- Link between a robot's elbow and its wrist; three nested drive tubes turn inside it.
- Datum: elbow housing's face, x along the arm.
- At x = 0: twelve M10 threads on a 228 mm circle. An 80 mm bearing ring stands 5 mm proud.
- At x = 1,120: a reducer with a 200 mm spigot, 8 mm long, and twelve M8 threads on a 231 mm circle, facing the elbow. A collar of 250.4 mm bore covers the joint and reaches 16 mm back over the arm's flange.
- Underneath, at x = 1,075: a 6 mm pin hole, for finding the zero of the wrist's roll.
- Drive tubes: 65 mm across, over nearly the whole length.
- On top: a hose clamp at x = 310 (two M6, 33 mm apart) and a bracket at x = 860 (two M8, 36 mm apart).
- Load: 9,200 N m bending at the elbow, 3,300 N m twist. Every kilogram loads the shoulder.
- 400 a year. Heat treatment has to be bought.

Weight far out on the arm decides the material: aluminium A356, sand-cast as one tube with flanges and aged to T6 by the foundry. One core, held through the open ends, forms the inside.

- The plain wall is about 9 to 13 mm. At x = 100 the tube is 161 mm across with a 138 mm bore, and 9,200 N m / 190,000 mm³ gives 48 MPa, against a yield of about 165 MPa.
- The end openings narrow to 72 and 80 mm, which still clears the tubes.
- The flanges are 20 and 22 mm thick. Their backs are milled down to 207 mm diameter, so washers and screw heads sit flat.
- Shallow seats of 80.1 and 200.1 mm centre the arm on the bearing ring and the reducer. The first is bored 5.2 mm deep: at 5.0 mm, just as far as the ring stands proud, an error of a tenth could rest the arm on the bearing instead of the flange. This depth is held to 0.1 mm, and the housing's designer is asked to hold the 21 mm depth of its seat to 0.1 mm too; the two errors together then use up the 0.2 mm and no more.
- Two cast pads on top carry the clamp and bracket threads. Nothing else is fixed there, and a third pad would only add about 0.1 kg.
- The tube is clamped in vee blocks while it is milled. Holes for holding screws in the end walls, eight on a 112 mm circle, would open into the hollow, and nothing that wide passes the 72 and 80 mm openings to take the screws.

CAD program (build123d, mm):

```python
"""Forearm."""

import math
from functools import cache
from typing import NamedTuple
from build123d import *

PITCH = {3: 0.5, 4: 0.7, 5: 0.8, 6: 1, 8: 1.25, 10: 1.5, 12: 1.75, 16: 2, 20: 2.5, 24: 3}  # ISO 261 coarse
CLEAR = {3: 3.4, 4: 4.5, 5: 5.5, 6: 6.6, 8: 9, 10: 11, 12: 13.5, 16: 17.5, 20: 22, 24: 26}  # ISO 273 medium
HEAD = {3: (5.5, 2.5), 4: (7, 3), 5: (8.5, 4), 6: (10, 5), 8: (13, 6), 10: (16, 8), 12: (18, 10), 16: (24, 14), 20: (30, 17)}  # ISO 4762: head, key
STOCK = 3  # on machined faces of castings
DRAFT = 2  # the patternmaker's fillets in inside corners are left out
BEVEL = STOCK + 1  # cast on the rim of a machined face, which so ends without a square edge
LEAD = 0.8  # lead-in chamfer of seats and spigots
PRESS = 0.02  # interference of gears, bushes and the cups of roller bearings
CENTRE = [(0, 0)]


def on_x(x, y=0, z=0, way=1):
    """A face that looks along X."""
    return Plane((x, y, z), (0, 1, 0), (way, 0, 0))


def on_z(z, x=0, y=0, way=1):
    """A face that looks along Z."""
    return Plane((x, y, z), (1, 0, 0), (0, 0, way))


def polar(r, angle, about=(0, 0)):
    return about[0] + r * math.cos(math.radians(angle)), about[1] + r * math.sin(math.radians(angle))


def ring(d, count, start=None, skip=()):
    """A bolt circle; without a start angle it straddles the X axis."""
    start = 180 / count if start is None else start
    return [polar(d / 2, start + k * 360 / count) for k in range(count) if k not in skip]


def grid(w, h):
    return [(x * w / 2, y * h / 2) for x, y in ((1, 1), (-1, 1), (-1, -1), (1, -1))]


def outline(corners):
    """A polygon; a corner with a third number is rounded to that radius."""
    with BuildSketch() as s:
        with BuildLine():
            Polyline(*(c[:2] for c in corners), close=True)
        make_face()
        for c in corners:
            if len(c) > 2:
                fillet(s.vertices().sort_by_distance((*c[:2], 0))[0], c[2])
    face = s.sketch.face()
    return face if face.normal_at().Z > 0 else -face


def oblong(w, h, r=0, at=(0, 0)):
    return outline([(at[0] + x, at[1] + y, r)[:3 if r else 2] for x, y in grid(w, h)])


def turned(profile, plane=Plane.XY):
    """A profile of (radius, height) revolved about the plane's normal."""
    with BuildPart() as p:
        revolve(plane * (Plane.XZ * outline(profile)), Axis(plane.origin, plane.z_dir))
    return p.part


def sleeve(bore, d, low, high, edge=0):
    """The profile of a ring or, without a bore, a disc; edge chamfers its outside."""
    rim = [(d / 2 - edge, low), (d / 2, low + edge), (d / 2, high - edge), (d / 2 - edge, high)] if edge else [(d / 2, low), (d / 2, high)]
    return [(bore / 2, low), *rim, (bore / 2, high)]


def drafted(face, plane, below, above, edge=0, draft=DRAFT):
    """A cast slab: the outline lies in the parting plane and leans in to both sides, with rounded edges."""
    with BuildPart() as p:
        if above:
            extrude(face, above, taper=draft)
        if below:
            extrude(-face, below, taper=draft)
        if edge:
            ends = p.faces().filter_by(Axis.Z).sort_by(Axis.Z)
            fillet([e for end, height in ((ends[0], below), (ends[-1], above)) if height for e in end.edges()], edge)
    return plane * p.part


class Pad(NamedTuple):
    """A cast face, milled flat out to diameter d; hole is the opening already in it."""
    plane: Plane
    d: float
    hole: float = 0
    stock: float = STOCK

    def cutters(self):
        return [turned(sleeve(0, self.d, 0, self.stock + 12), self.plane)]


class Seat(NamedTuple):
    """A bored seat with a flat floor and a lead-in; hole is the opening already there, start the depth at which it begins."""
    plane: Plane
    d: float
    depth: float
    hole: float = 0
    start: float = 0
    lead: float = LEAD

    def cutters(self):
        r, top = self.d / 2, -self.start
        mouth = [(r, top - self.lead), (r + self.lead, top)] if self.lead else [(r, top)]
        return [turned([(0, -self.depth), (r, -self.depth), *mouth, (0, top)], self.plane)]


class Holes(NamedTuple):
    """Drilled, tapped or reamed holes; a spot face of diameter spot clears up to rise above the plane."""
    plane: Plane
    points: list
    d: float
    depth: float
    kind: str = "drill"
    spot: float = 0
    rise: float = 10
    point: float = 140
    fine: float = 0

    @property
    def pitch(self):
        return self.fine or PITCH.get(self.d, 0)

    @property
    def drill(self):
        return round(self.d - {"tap": self.pitch, "ream": 0.2, "drill": 0}[self.kind], 2)

    @property
    def drill_depth(self):
        return self.depth + {"tap": 2 * self.pitch, "ream": 0.5, "drill": 0}[self.kind]

    def places(self, lift=0):
        return [self.plane.location * Pos(x, y, lift) for x, y in self.points]

    def cutters(self):
        r, core, deep = self.d / 2, self.drill / 2, self.drill_depth
        wall = [(core, -self.depth), (r, -self.depth)] if core < r else []
        mouth = [(self.spot / 2, 0), (self.spot / 2, self.rise), (0, self.rise)] if self.spot else [(0, 0)]
        point = core * math.tan(math.radians(90 - self.point / 2)) * (self.drill <= 25)
        hole = turned([(0, -deep - point), (core, -deep), *wall, (r, 0), *mouth])
        return [place * hole for place in self.places()]

    def threads(self):
        return [{"male": False, "d": self.d, "pitch": self.pitch, "from": list(a.position), "to": list(b.position)}
                for a, b in zip(self.places(), self.places(-self.depth))]


def tapped(plane, points, d, depth, **more):
    return Holes(plane, points, d, depth, "tap", **more)


def bolt_holes(plane, points, screw, depth, **more):
    return Holes(plane, points, CLEAR[screw], depth, **more)


def gauge_hole(plane, depth=8):
    """Each axis has a pair, for finding its zero. On axes 1 to 3 one 6 mm pin then passes into both; on the wrist each takes a pin,
    and a square that lies on the joint's face touches the two together"""
    return Holes(plane, CENTRE, 6, depth, "ream", point=118)


def machine(features):
    """Cuts pads, seats and holes from the part that is being built."""
    for feature in features:
        add(feature.cutters(), mode=Mode.SUBTRACT)


class Bearing(NamedTuple):
    name: str
    bore: float
    d: float
    width: float
    grams: float

    @property
    def seat(self):
        """A ball bearing's outer ring is only a push fit (J6)."""
        return self.d - PRESS * ("roller" in self.name)

    def race(self, gap=0):
        """The inner ring's outside: a groove, or a cone whose thick end lies at z = 0."""
        r, w = (self.bore + 0.32 * (self.d - self.bore)) / 2 + gap, self.width
        if "tapered" in self.name:
            return [(r + 3, 0), (r + 3, 2), (r - 2, w - 2), (r - 2, w)]
        return [(r, 0), (r, w / 2 - 1), (r - 1, w / 2), (r, w / 2 + 1), (r, w)]


B6911 = Bearing("deep groove ball bearing 6911-2RS/C3", 55, 80, 13, 185)


class Reducer(NamedTuple):
    """A two-stage cycloidal unit with main bearings and lip seal: output face at z = 0, input at z = -length."""
    name: str
    ratio: float
    flange: float
    spigot: float
    carrier: float
    length: float
    front: float  # output face to the flange's two faces
    back: float
    case_bolts: list
    case_screw: int
    carrier_bolts: list
    carrier_screw: int
    through: bool  # screws pass through the carrier and go into the case; else the other way round
    input: float
    bore: float
    grams: float
    case_ring: tuple  # O-rings; a carrier that is shut needs none
    carrier_ring: tuple = None
    cap: float = 0  # an end cap seal shuts the carrier's centre hole, through which the press's anvil backs the input

    def case_holes(self):
        return (tapped if self.through else bolt_holes)(on_z(-self.back, way=-1), self.case_bolts, self.case_screw, self.back - self.front)

    def carrier_holes(self):
        d = self.carrier_screw
        if self.through:
            return bolt_holes(on_z(d + 2 - self.length, way=-1), self.carrier_bolts, d, self.length, spot=HEAD[d][0] + 2, rise=d + 2)
        return tapped(Plane.XY, self.carrier_bolts, d, 2 * d)


def reducer(kind, ratio, *sizes, **more):
    return Reducer(f"{kind}, two-stage cycloidal reducer {ratio}:1 with main bearings and lip seal", ratio, *sizes, **more)


REDUCER_4 = reducer("hollow 1400 Nm, sealed input", 109, 250, 200, 185, 83, 35, 75, ring(231, 12), 8, ring(154, 10), 10, True, 72, 47, 19500, (205, 3), (172, 2))


class PipeClamp(NamedTuple):
    """DIN 3015-1, groups 3 and 4: it stands on z = 0, and the bundle runs along X."""
    bore: float
    pitch: float
    height: float


HOSE_CLAMP = PipeClamp(20, 33, 36)


def across(pitch):
    return [(0, -pitch / 2), (0, pitch / 2)]


HUB_4_BEARINGS = (-21, -8)
CASE_R = 132
ROOT_BOLTS = ring(228, 12)
FORE_END, ROOT_FLANGE, END_FLANGE, END_R, FORE_WALL = 1120, 20, 22, 124, 12
FORE_SKIN = [(82, 58, 50), (79, 150, 1500), (97, 780, 2000), (88, 935, 900)]  # radius, x, and the radius of the blend there
HOSE_FACE, STAND_OFF_FACE = on_z(98, 310), on_z(104, 860)
STAND_OFF_BOLTS = across(36)
ROOT_HOLES = bolt_holes(on_x(ROOT_FLANGE), ROOT_BOLTS, 10, ROOT_FLANGE)
END_HOLES = bolt_holes(on_x(FORE_END - END_FLANGE, way=-1), REDUCER_4.case_bolts, 8, END_FLANGE)
FORE_ENDS = [on_x(0, way=-1), on_x(FORE_END)]
BACK_FACE_D = 207  # the flanges are back-faced down to this
RING_GAP = 0.2  # between the bearing ring and the floor of its seat, so that the arm rests on its flange
FORE_PLAY = 0.1  # its seats are milled, and what enters them is bought; the drive tubes take up the offset
FORE_FEATURES = [*(Pad(end, 270, 70) for end in FORE_ENDS), Seat(FORE_ENDS[0], B6911.d + FORE_PLAY, HUB_4_BEARINGS[1] + B6911.width + RING_GAP, 70),
                 Seat(FORE_ENDS[1], REDUCER_4.spigot + FORE_PLAY, 10, 70)]
FORE_DRILLED = [tapped(HOSE_FACE, across(HOSE_CLAMP.pitch), 6, 13), tapped(STAND_OFF_FACE, STAND_OFF_BOLTS, 8, 13), gauge_hole(on_z(-100, FORE_END - 45, way=-1))]


@cache
def forearm_body():
    root, flange, end = ROOT_FLANGE + STOCK, FORE_END - END_FLANGE - STOCK, FORE_END + STOCK
    neck = BACK_FACE_D / 2 + 0.5  # the back faces run out on the necks' slopes
    root_rim, end_rim = sleeve(0, 2 * CASE_R, -STOCK, root, BEVEL)[1:-1], sleeve(0, 2 * END_R, flange, end, BEVEL)[1:-1]
    with BuildPart() as p:
        add(turned([(0, -STOCK), *root_rim, (neck, root + 1.5), *FORE_SKIN, (91, 1000, 8), (98, 1008, 8),
                    (100, flange - 12, 20), (neck, flange - 1.5), *end_rim, (0, end)], on_x(0)))
        for face, w, h in ((HOSE_FACE, 50, 70), (STAND_OFF_FACE, 70, 84)):
            add(drafted(oblong(w, h, 14), face.offset(-32), 0, 32, 3, 8))
    return p.part


@cache
def forearm_room():
    return turned([(0, -20), (36, -20), (36, 26), (72, 26, 10), *((r - FORE_WALL, x) for r, x, _ in FORE_SKIN[1:]), (84, 1020), (84, FORE_END - 28, 12),
                   (40, FORE_END - 28), (40, FORE_END + 20), (0, FORE_END + 20)], on_x(0))


def rounded(vector):
    return [round(v, 6) for v in vector]


def point(frame, x=0, y=0, z=0):
    return rounded((frame * Pos(x, y, z)).position)


with BuildPart() as p:
    add(forearm_body())
    add(forearm_room(), mode=Mode.SUBTRACT)
    add([turned(sleeve(BACK_FACE_D, 280, 0, 8), holes.plane) for holes in (ROOT_HOLES, END_HOLES)], mode=Mode.SUBTRACT)
    machine(FORE_FEATURES + FORE_DRILLED + [ROOT_HOLES, END_HOLES])

result = p.part
```
